Turning a folding handle must turn a cam behind the cabinet door. This part joins the two; 100,000 a year are needed.

Heights are from the back of the lock's flange, positive outward, on the turning axis.
- Housing: recess 25.5 mm wide, floor at −13.5; below it a reamed 18 mm bore ends at −26.4. Seal the bore with a 15.5 x 1.5 mm O-ring.
- Handle: knuckle 14.2 mm wide on a pressed 4 mm cross pin at −5. Raised, its heel needs a flat floor at −11. Folded, its shoulders pass over the axis at height 1.5.
- Stop plate: 3 mm thick, 10.2 mm square hole, seated at −27. It must stay on when the cam is off.
- Cam: 3 mm thick, behind the plate; its star hole is two 10.2 mm squares set at 45°. An M6 screw clamps it.
- Loads: 15 N m of torque; 2.6 kN on the pin; 15 N m of tilt from the cam.

Fork, journal and square in one piece suit a zinc die casting, chromed. Only the journal, O-ring groove, thread and pin hole are machined.

The 23.8 mm head seats on the recess floor. Its fork is 14.4 mm wide, which leaves cheeks over 4 mm thick to hold the pin, and they arch to a height of 1 mm to pass under the handle.

The journal is 17.9 mm. Its groove, 15.6 mm in diameter, leaves 1.2 mm for the 1.5 mm O-ring, a squeeze of 20%.

The 10 mm square sees 15,000 / (0.208 x 10³) = 72 MPa in torsion, slightly more with the M6 hole. It ends at −32.6, 0.4 mm inside the cam, so that the screw clamps the cam and not the square.

Each flat is staked over the stop plate. The four small lugs lie in the spare points of the star hole, so the cam still sits flat.

The model, in OpenSCAD:

```openscad
// Spindle. Each flat of the square is staked over the stop plate; the lugs lie in the spare points of the cam's star hole.

$fn = 96;
eps = 0.01;

draft_angle = 1;
fine_draft = 0.6;
slope = tan(draft_angle);
face_w = 40;
face_z = 4;
floor_z = -13.5;
boss_z = -26.4;
bore_d = 18;
head_d = 23.8;
fork_w = 14.4;
cheek_r = 14;
cheek_z = 1;
fork_z = -11;
fork_r = 0.8;
journal_d = bore_d - 0.1;
journal_z = boss_z - 0.6;
square = 10;  // 10 mm drive square; it ends inside the fitted cam
square_d = 13.6;
square_z = -32.6;
oring_z = -20.2;
groove_d = 15.6;
groove_w = 2;
m6_tap = 15.5;
m6_drill = 17.2;
stop_t = 3;
cam_z = journal_z - stop_t;  // face of the fitted cam
stake_w = 2.4;
stake_h = 0.7;
stake_cut = 0.3;
hinge_z = -5;
hinge_d = 4;

// A pin hole right across the piece.
module cross_hole(y, z, d) {
    translate([0, y, z])
        rotate([0, 90, 0])
            cylinder(d = d, h = face_w, center = true);
}

// A blind thread upward from z, with the rest of the tap drill's hole and its point.
module tapped_hole(y, z, d, pitch, tap, drill) {
    r = (d - pitch) / 2;
    translate([0, y, z])
        rotate_extrude()
            polygon([
                [0, -eps], [d / 2, -eps], [d / 2, tap],
                [r, tap], [r, drill], [0, drill + 0.6 * r]
            ]);
}

module head() {
    head_h = face_z - floor_z;
    fork_h = face_z - fork_z;
    fork_top = fork_w / 2 + fork_h * slope;
    difference() {
        intersection() {
            translate([0, 0, floor_z])
                cylinder(h = head_h, r1 = head_d / 2, r2 = head_d / 2 - head_h * slope);
            // arched cheeks
            translate([0, 0, cheek_z - cheek_r])
                rotate([0, 90, 0])
                    cylinder(r = cheek_r, h = 2 * head_d, center = true);
        }
        // fork
        rotate([90, 0, 0])
            linear_extrude(2 * head_d, center = true)
                offset(r = fork_r)
                    offset(delta = -fork_r)
                        polygon([
                            [-fork_w / 2, fork_z], [fork_w / 2, fork_z],
                            [fork_top, face_z], [-fork_top, face_z]
                        ]);
    }
}

// drive square
module drive() {
    corner_r = (square * sqrt(2) - square_d) / 2 / (sqrt(2) - 1);
    h = journal_z - square_z;
    c = square / 2 - corner_r;
    hull()
        for (x = [-c, c], y = [-c, c])
            translate([x, y, square_z])
                cylinder(h = h + eps, r1 = corner_r - h * tan(fine_draft), r2 = corner_r);
}

// turned journal with its O-ring groove
module journal() {
    r = journal_d / 2;
    ring = [oring_z - groove_w / 2, oring_z + groove_w / 2];
    rotate_extrude()
        polygon([
            [0, journal_z], [r - 0.1, journal_z], [r, journal_z + 0.1],
            [r, ring[0]], [groove_d / 2, ring[0]], [groove_d / 2, ring[1]], [r, ring[1]],
            [r, floor_z + eps], [0, floor_z + eps]
        ]);
}

module machined_spindle() {
    difference() {
        union() {
            head();
            journal();
            drive();
        }
        tapped_hole(0, square_z, 6, 1, m6_tap, m6_drill);
        cross_hole(0, hinge_z, hinge_d);
    }
}

// One stake on each flat of the square, to the given depth either side of it.
module stakes(depth) {
    for (a = [0 : 90 : 270])
        rotate(a)
            translate([square / 2, 0])
                square([2 * depth, stake_w], center = true);
}

module lugs() {
    translate([0, 0, cam_z - stake_h])
        linear_extrude(stake_h)
            stakes(stake_h);
}

// the notches that they are shaved from
module notches() {
    translate([0, 0, cam_z - stake_h])
        mirror([0, 0, 1])
            linear_extrude(cam_z - stake_h - square_z + eps)
                stakes(stake_cut);
}

difference() {
    union() {
        machined_spindle();
        lugs();
    }
    notches();
}
```
